Please design the front member of the V-shaped leg that holds a rear wheel arm under the sprayer's deck.

The datum is the centre of the arm's pivot. The pivot turns in a sleeve 48 mm in diameter and 195 mm long, lying across the machine. Two cheek plates hold the sleeve and weld to the sides of your strut, anywhere along the sleeve's length. At the top the strut meets a level pad, 110 mm long and 85 mm wide, whose underside is 284 mm above the datum and whose middle is 140 mm ahead of it. A second member of the V butts on your strut's rear face. Its centre line starts 32 mm ahead of the datum and 65 mm above it, and runs up and rearward at 36 degrees.

At full bump the spring, offset from the wheel, twists the leg sideways with 1.4 kN m. The drive adds 1.3 kN fore and aft. Mud and spray reach everything. Yearly need: 40.

Sideways bending governs, so the section should be deep across the machine. I take S355 rectangular tube, 50 x 75 x 3 mm, with the 75 mm across. If this strut had to carry the whole 1.4 kN m alone, it would see about 100 MPa. A 40 x 40 x 3 tube would see about 300. The 75 mm also leaves 10 mm of the pad's 85 mm for the welds along its two sides.

The strut leans 26.2 degrees from vertical. Its top is cut by that angle, to sit flat on the pad, and its foot is cut square. The foot stops 42 mm from the pivot's centre, which leaves 18 mm to the sleeve for an end cap and the welding torch. That makes it 275 mm long on its centre line.

It is sawn from stock tube and has no holes. The cheeks and the second member weld straight onto its flat faces.

The model, in build123d:

```python
"""Leg strut, drawn lying along x: the origin is the middle of its foot, 42 mm from the pivot's centre; x runs up its centre line to the pad, and z lies across the machine."""

import math
from build123d import *

DECK_Z = 1100
SIDE_Y = 1435
TUBE = 40
LEG_TUBE = (50, 75, 3)
V = Vector
Y = V(0, 1, 0)
Z = V(0, 0, 1)
HALF = TUBE / 2
DECK_LOW = DECK_Z - TUBE


def face(point, normal):
    """A face that a tube butts on."""
    return V(point), V(normal).normalized()


def z_face(z):
    return face(Z * z, Z)


class Member:
    """A sawn length of tube on the line a to b. flat: the way that points up on the saw; start, end: the faces that it butts on; holes: (point, way, d), right through, but in a round tube from the point on, through one wall."""

    def __init__(self, section, a, b, flat, start=None, end=None, holes=()):
        a, along = V(a), (V(b) - V(a)).normalized()
        faces = [start or face(a, along), end or face(b, along)]
        self.a, self.b = [a + along * ((p - a).dot(n) / along.dot(n)) for p, n in faces]
        self.plane = p = Plane(self.a, along, V(flat) - along * V(flat).dot(along))
        local = lambda v: V(v.dot(p.x_dir), v.dot(p.y_dir), v.dot(p.z_dir))
        self.section, self.length, self.place = section, (self.b - self.a).length, p.location
        self.cuts = [(math.degrees(math.atan(-n.Y / n.X)), math.degrees(math.atan(-n.Z / n.X))) for n in (local(n) for _, n in faces)]
        self.holes = [(local(V(point) - self.a), local(V(axis)), d) for point, axis, d in holes]

    def side(self, across):
        """The face of this tube that looks along its own +y (1) or -y (-1)."""
        return face(self.a + self.plane.y_dir * (across * self.section[0] / 2), self.plane.y_dir)

    def mitres(self, hand=1):
        return [(mitre, hand * bevel) for mitre, bevel in self.cuts]


def rods(spans, mode=Mode.ADD):
    """Round bars, each (from, to, d)."""
    add([Solid.make_cylinder(d / 2, (V(b) - V(a)).length, Plane(V(a), z_dir=V(b) - V(a))) for a, b, d in spans], mode=mode)


def bores(spans):
    rods(spans, Mode.SUBTRACT)


def outline(points):
    """A face through corners (x, y) or (x, y, radius)."""
    with BuildSketch() as sketch:
        Polygon(*[tuple(p)[:2] for p in points], align=None)
        for x, y, r in (p for p in points if isinstance(p, tuple) and len(p) > 2):
            fillet(min(sketch.vertices(), key=lambda v: math.hypot(v.X - x, v.Y - y)), r)
    return sketch.sketch


def section(profile):
    """Half a section (radius, z), to be revolved about z."""
    return Plane.XZ * outline(profile).face()


REAR_PIVOT = V(-650, 0, 770)
PAD_T = 6
STRUT_X = -790
STRUT_SHORT = 42
LEG_Y, LEG_TOP = SIDE_Y + HALF - LEG_TUBE[1] / 2, DECK_LOW - PAD_T
LEG_WAY = (V(STRUT_X, 0, LEG_TOP) - REAR_PIVOT).normalized()
LEG_FOOT = REAR_PIVOT + Y * LEG_Y
LEG_STRUT = Member(LEG_TUBE, LEG_FOOT + LEG_WAY * STRUT_SHORT, (STRUT_X, LEG_Y, LEG_TOP), -Y, end=z_face(LEG_TOP))


def across(member, y, *ys):
    """Copies of a member that is drawn at y, at each of ys on both sides."""
    return [Pos(0, s * other - y, 0) * member.place for s in (-1, 1) for other in ys]


member = LEG_STRUT
hand = 1

w, h, wall = member.section
with BuildPart() as tube:
    with BuildSketch(Plane.YZ.offset(-2 * w)):
        if h:
            RectangleRounded(w, h, 2 * wall)
            RectangleRounded(w - 2 * wall, h - 2 * wall, wall, mode=Mode.SUBTRACT)
        else:
            Circle(w / 2)
            Circle(w / 2 - wall, mode=Mode.SUBTRACT)
    extrude(amount=member.length + 4 * w)
    for x, keep, (mitre, bevel) in zip((0, member.length), (Keep.TOP, Keep.BOTTOM), member.mitres(hand)):
        split(bisect_by=Plane((x, 0, 0), z_dir=(1, -math.tan(math.radians(mitre)), -math.tan(math.radians(bevel)))), keep=keep)
    if member.holes:
        bores([(point - axis * (w if h else 0), point + axis * w, d) for point, axis, d in member.holes])

result = tube.part
```
